- Hides a hospital cart's wheels and closes its underside. Datum: floor level under the cart's centre; x right, y rear, z up, mm.
- Outside carries on the covers' surface: about 562 wide and 535 deep at z 55, slightly narrower above. The covers, 3.5 thick, end at z 177 in front, 109 at the front corners, from there up to 157 along the sides, and 145 behind. In front, for about 140 to each side of the middle, the cover is sunk 2 deeper, inside and out. The side covers come off sideways, the front one upward, the rear panel rearward.
- Top lies under the chassis floor at z 190, held by M5 screws from below at (±130,±212).
- Through the top pass 22 mm pillars at (±216,-208), (±216,206), and a cord at (200,166). Screw heads and nuts under 9 across stand at x ±195, y -150, -90, 75, 135; and at (-135,-158), (17,-88), (-168,120), (15,120), (-120,185), (0,-218).
- Air: 88 round at (-10,-140), with a fan on an 82.5 square; slots 80 x 18 at (±70,-208), (0,208); 14 x 36 at (±200,±25). A 14 mm drain hose at (95,-208) and the fan's leads at (-45,-205) run through the front slots.
- Mains plug parks behind, x 50, z 112, in a 20 mm grommet hole.
- Wiped with disinfectant; 150 yearly.

A tub more than half a metre across, 150 times a year, suits pressure forming: one mould, and no steel tool. The sheet is flame-retardant ABS. Drawn 135 mm deep, it grows from about 0.30 to 0.55 m², so it must start about 5.5 mm thick to leave a wall of 3 mm on average. The walls widen downward to the open rim at z 55, so the piece leaves its mould freely. At a sharp edge round the flat top the sheet would thin badly, so this edge has a radius of 3 mm inside and 6 mm outside. The model draws the arc as three narrow facets that touch it; the mould has it round.

Just under the covers' lower edge the wall steps in by 7 mm. The covers are 3.5 mm thick, so they overlap the skirt with 3.5 mm to spare, or 1.5 mm where the front one is sunk by 2 mm, and can be taken off without disturbing it. The step follows their edge up and down all the way round.

The flat top takes nearly all the openings. Pillars pass through 23 mm holes, screw heads and nuts through 12 mm holes, and the cord through 25 mm. The air openings match those given. Four 5.5 mm holes fix the skirt and four of 4.5 mm the fan. Only the plug's 20 mm hole lies in a side wall, square to the surface there.

The model, in build123d:

```python
"""Skirt."""

import math
from bisect import bisect
from functools import cache
from build123d import *

PAN_Y = 105
BODY_ROWS = [
    (40, -269, 281, -261, 284, 280, 259, 267, 54, 54, 42),
    (180, -263, 270, -251, 275, 270, 248, 256, 66, 80, 40),
    (290, -257, 256, -241, 267, 261, 239, 247, 78, 104, 38),
    (420, -254, 238, -231, 257, 250, 228, 235, 78, 124, 36),
    (560, -253, 224, -224, 243, 237, 216, 223, 72, 138, 35),
    (640, -251, 221, -219, 237, 231, 212, 219, 70, 140, 35),
    (785, -238, 216, -199, 234, 230, 212, 218, 66, 136, 35),
    (880, -212, 206, -170, 229, 226, 208, 215, 58, 124, 35),
    (960, -168, 195, -126, 213, 209, 194, 202, 50, 100, 35),
    (1020, -102, 180, -72, 192, 186, 150, 162, 44, 68, 32),
    (1050, -42, 162, -18, 171, 166, 116, 128, 40, 40, 26),
    (1066, -6, 136, 10, 142, 138, 94, 104, 36, 24, 20),
]
FLANK_Y = 52
GIRTH = (0, 150, 320, 590, 650, 850)  # mm round the waist, from the front's middle, at which front, corner, flank, rear corner and back begin and end
SHOULDER_SWELL = [(0, 0), (300, 0), (400, 14), (500, 26), (590, 26), (650, 20), (700, 0), (850, 0)]
SWELL_Z = [(0, 700), (300, 820), (420, 885), (500, 900), (590, 858), (650, 845), (850, 845)]
SPINE_RAMP, SPINE_H = (4.52, 4.55), 1.5  # a band down the middle of the back: where its edge begins and ends round the skin, and how far it stands proud
PLATEAU_Z, TOE_Z = 177, 109
HEM_FRONT = [(0, PLATEAU_Z), (150, PLATEAU_Z), (212, TOE_Z), (300, TOE_Z)]  # the cabinet's lower edge seen from the front (x, z)
HEM_SIDE = [(-300, TOE_Z), (-222, TOE_Z), (20, 143), (195, 157), (236, 145), (300, 145)]  # and from the side (y, z)
TOE_Y = -218
SKIRT_Z = (55, 190)
SKIRT_WALL = 3
LEDGE = 7
TOP_ROUND, TOP_FACETS = 6, 3  # the edge round the flat top: its radius outside (inside it is a wall less), and the facets that stand for its arc
FAN_PITCH = 82.5
FAN_HOLE = 88
CASTOR_X = 216
CASTOR_Y = (-208, 206)
PILLAR_D = 22
FLOOR = (480, 460, 4)
FLOOR_Z = SKIRT_Z[1] + FLOOR[2]
END_VENTS, END_VENT, SIDE_VENTS, SIDE_VENT = [(-70, -208), (70, -208), (0, 208)], (80, 18), (400, 50), (36, 14)
INTAKE_AT = (-10, -140)
CORE_Y = 30
COLUMN_X = 195
POST_Y = -120
HV_SCREWS_AT = [(-135, -158), (17, -88), (-168, 120), (15, 120)]
GROMMETS = {"Small": 10, "Medium": 20, "Harness": 25, "Large": 32}  # their holes
PLUG_Z = 112
PLUG_X = 50
CORD_AT = (200, 166)  # the mains cord rises through the top here
CLEAR = {3: 3.4, 4: 4.5, 5: 5.5, 6: 6.6, 8: 9, 12: 13}
SIDES = (-1, 1)
PILLARS_AT = [(sx * CASTOR_X, y) for y in CASTOR_Y for sx in SIDES]
FEET_AT = [(sx * COLUMN_X, y + sy * CORE_Y) for y in (PAN_Y, POST_Y) for sx in SIDES for sy in SIDES]
SKIRT_SCREWS_AT = [(sx * 130, sy * 212) for sx in SIDES for sy in SIDES]
EARTH_AT, TOE_AT = (-120, 185), (0, TOE_Y)
FAN_HOLES = [(sx * FAN_PITCH / 2, sz * FAN_PITCH / 2) for sx in SIDES for sz in SIDES]
INTAKE_SCREWS_AT = [(INTAKE_AT[0] + x, INTAKE_AT[1] + y) for x, y in FAN_HOLES]
SKIRT_HOLES = [(PILLAR_D + 1, PILLARS_AT), (12, [*FEET_AT, *HV_SCREWS_AT, EARTH_AT, TOE_AT]), (25, [CORD_AT]), (CLEAR[5], SKIRT_SCREWS_AT), (CLEAR[4], INTAKE_SCREWS_AT)]


def smooth(table, at):
    """The values at a place, on curves through the table's rows that never overshoot them."""
    k = min(max(bisect([row[0] for row in table], at) - 1, 0), len(table) - 2)
    a, b = table[k], table[k + 1]
    h = b[0] - a[0]
    t = (at - a[0]) / h

    def slope(j, i):
        rates = [(q[i] - p[i]) / (q[0] - p[0]) for p, q in zip(table[max(j - 1, 0):j + 1], table[max(j - 1, 0) + 1:j + 2])]
        p, q = rates[0], rates[-1]
        return 2 * p * q / (p + q) if p * q > 0 else 0

    return [(1 + 2 * t) * (1 - t) ** 2 * a[i] + t * t * (3 - 2 * t) * b[i] + h * t * (1 - t) * ((1 - t) * slope(k, i) - t * slope(k + 1, i)) for i in range(1, len(a))]


def girth(u):
    k = min(max(int(u), 0), 4)
    return GIRTH[k] + (u - k) * (GIRTH[k + 1] - GIRTH[k])


def spine(u):
    return SPINE_H * min(max((u - SPINE_RAMP[0]) / (SPINE_RAMP[1] - SPINE_RAMP[0]), 0), 1)


def skin(u, z, proud=0):
    """A point on the cabinet's right half. u runs 0 to 5: front, front corner, flank, rear corner, back."""
    front, x1, y1, x2, x3, y3, back, across, along, rear = smooth(BODY_ROWS, z)
    p0, p1, p2, p3, p4 = complex(0, front), complex(x1, y1), complex(x2, FLANK_Y), complex(x3, y3), complex(0, back)
    a, b, c, d = (p + (q - p) / abs(q - p) * run for p, q, run in ((p1, p0, across), (p1, p2, along), (p3, p2, rear), (p3, p4, rear)))
    k = min(max(int(u), 0), 4)
    start, bend, end = ((p0, (p0 + a) / 2, a), (a, p1, b), (b, p2, c), (c, p3, d), (d, (d + p4) / 2, p4))[k]
    t = u - k
    way = (1 - t) * (bend - start) + t * (end - bend)
    over = z - smooth(SWELL_Z, girth(u))[0]
    fall = math.hypot(over / (240 if over < 0 else 170), 0.07)
    swell = smooth(SHOULDER_SWELL, girth(u))[0] * (math.hypot(1.07 - fall, 0.1) + 1.07 - fall) / 2
    out = -1j * way / abs(way)
    p = (1 - t) ** 2 * start + 2 * t * (1 - t) * bend + t * t * end + out * (proud + spine(u)) + out.real * swell
    return Vector(p.real, p.imag, z)


def level(z, proud=0):
    return lambda u: (z, proud)


RUNS = (0, 1, 2, 3, 4, *SPINE_RAMP, 5)


def net(lines, counts, columns=(12, 12, 16, 8, 3, 2, 3)):
    """The skin between style lines as bands of sections, each section runs of (point, way outward). counts: the steps in each band."""

    def point(band, u, f, less=0):
        (z0, p0), (z1, p1) = lines[band](u), lines[band + 1](u)
        return skin(u, z0 + (z1 - z0) * f, p0 + (p1 - p0) * f - less)

    def normal(band, u, f):
        here, onward, upward = (point(band, v, g, spine(v)) for v, g in ((u, f), (u + 1e-3, f), (u, f + 1e-3)))
        return (onward - here).cross(upward - here).normalized()

    @cache
    def node(band, row, u):
        if row == counts[band] and band + 1 < len(counts):
            return node(band + 1, 0, u)
        f = row / counts[band]
        out = normal(band, u, f)
        if row == 0 and band > 0:
            below = normal(band - 1, u, 1)
            out = (out + below) / (1 + out.dot(below))
        if u in (0, 5):
            out = Vector(0, out.Y, out.Z) * (out.dot(out) / (out.Y ** 2 + out.Z ** 2))
        if (band, row) in ((0, 0), (len(counts) - 1, counts[-1])):
            out = Vector(out.X, out.Y, normal(band, 2.5, f).Z)  # the end sections stay level
        here = point(band, u, f)
        return Vector(0 if u in (0, 5) else here.X, here.Y, here.Z), out

    return [[[[node(band, row, round(a + (b - a) * j / n, 6)) for j in range(n + 1)] for a, b, n in zip(RUNS, RUNS[1:], columns)] for row in range(count + 1)] for band, count in enumerate(counts)]


def lofted(bands, inset):
    """The right half of a body, lofted band by band through the sections of a net, inset below its skin."""

    def runs(section):
        return [Edge.make_spline([p - out * inset for p, out in run], parameters=list(range(len(run)))) for run in section]

    faces = [face for band in bands for face in Shell.make_loft([Wire(runs(section)) for section in band]).faces()]
    rim = [edge for face in faces for edge in face.edges() if all(abs((edge @ t).X) < 1e-4 for t in (0, 0.5, 1))]
    for end in (runs(bands[0][0]), runs(bands[-1][-1])):
        rim.append(Edge.make_line(end[-1] @ 1, end[0] @ 0))
        faces.append(Face(Wire([*end, rim[-1]])))
    return Solid(Shell([*faces, Face(Wire(rim))])).fix()


def find_on_skin(before, z, low, high):
    """The skin's point and way outward at z where before(u, point) ends, for u between low and high."""
    for _ in range(30):
        u = (low + high) / 2
        low, high = (u, high) if before(u, skin(u, z)) else (low, u)
    here = skin(u, z)
    return here, (skin(u + 1e-3, z) - here).cross(skin(u, z + 0.1) - here).normalized()


def on_skin(x, z, low, high):
    return find_on_skin(lambda u, point: (point.X < x) == (u < 2.5), z, low, high)


def back_plane(x, z):
    """A plane that touches the cabinet's back at x and z, and faces outward."""
    here, out = on_skin(abs(x), z, 3.2, 5)
    side = math.copysign(1, x)
    out = Vector(side * out.X if x else 0, out.Y, out.Z)
    return Plane((x, here.Y, z), Vector(0, 0, 1).cross(out), out)


def prism(plane, shape, start, end):
    with BuildPart() as solid:
        with BuildSketch(plane.offset(start)):
            add(shape)
        extrude(amount=end - start)
    return solid.part


def both_halves(half):
    with BuildPart() as body:
        add(half)
        mirror(about=Plane.YZ)
    return body.part


def hem_height(point):
    """The height of the cabinet's lower edge at a point, its corners eased."""

    def along(line, at):
        k = min(max(bisect([p[0] for p in line], at) - 1, 0), len(line) - 2)
        return line[k][1] + (line[k + 1][1] - line[k][1]) * (at - line[k][0]) / (line[k + 1][0] - line[k][0])

    eased = lambda line, at: sum(along(line, at + d) for d in range(-16, 17, 2)) / 17
    return eased(HEM_SIDE, point.Y) + (eased(HEM_FRONT, point.X) - TOE_Z) * (point.Y < 0)


@cache
def skirt_net():
    ledge = lambda rise, proud: lambda u: (hem_height(skin(u, 150)) + rise, proud)
    turn = math.radians(45 / (TOP_FACETS + 1))  # half the angle from facet to facet
    corners = [complex(math.cos(turn) - math.cos(k * turn), math.sin(k * turn)) * TOP_ROUND / math.cos(turn) for k in range(1, 2 * TOP_FACETS + 2, 2)]  # inward and up from the arc's foot
    corners[-1] += corners[-1] - corners[-2]  # the last facet runs on past the flat top, which cuts it off
    top_edge = [level(SKIRT_Z[1] - TOP_ROUND + p.imag, -LEDGE - 1 - p.real) for p in corners]
    return net([level(SKIRT_Z[0] - 10), ledge(-2.5 * LEDGE - 1, 0), ledge(-1, -LEDGE), *top_edge], (3, 1, 3, *[1] * TOP_FACETS), (26, 14, 20, 10, 3, 2, 3))


@cache
def skirt_body(inset):
    with BuildPart() as body:
        add(both_halves(lofted(skirt_net(), inset)))
        split(bisect_by=Plane.XY.offset(SKIRT_Z[1] - inset), keep=Keep.BOTTOM)
    return body.part


def air_ways():
    """The vents and the fan's opening, alike in the floor and in the skirt under it."""
    with BuildSketch() as ways:
        with Locations(*END_VENTS):
            SlotOverall(*END_VENT)
        with GridLocations(*SIDE_VENTS, 2, 2):
            SlotOverall(*SIDE_VENT, rotation=90)
        with Locations(INTAKE_AT):
            Circle(FAN_HOLE / 2)
    return ways.sketch


CORD_EXIT = back_plane(PLUG_X, PLUG_Z).location

with BuildPart() as skirt:
    add(skirt_body(0))
    split(bisect_by=Plane.XY.offset(SKIRT_Z[0]))
    add(skirt_body(SKIRT_WALL), mode=Mode.SUBTRACT)
    for d, spots in SKIRT_HOLES:
        with Locations(*((x, y, SKIRT_Z[1]) for x, y in spots)):
            Hole(d / 2, 2 * SKIRT_WALL)
    add(prism(Plane.XY, air_ways(), SKIRT_Z[1] - 2 * SKIRT_WALL, FLOOR_Z), mode=Mode.SUBTRACT)
    with Locations(CORD_EXIT):
        Cylinder(GROMMETS["Medium"] / 2, 20, mode=Mode.SUBTRACT)

result = skirt.part
```
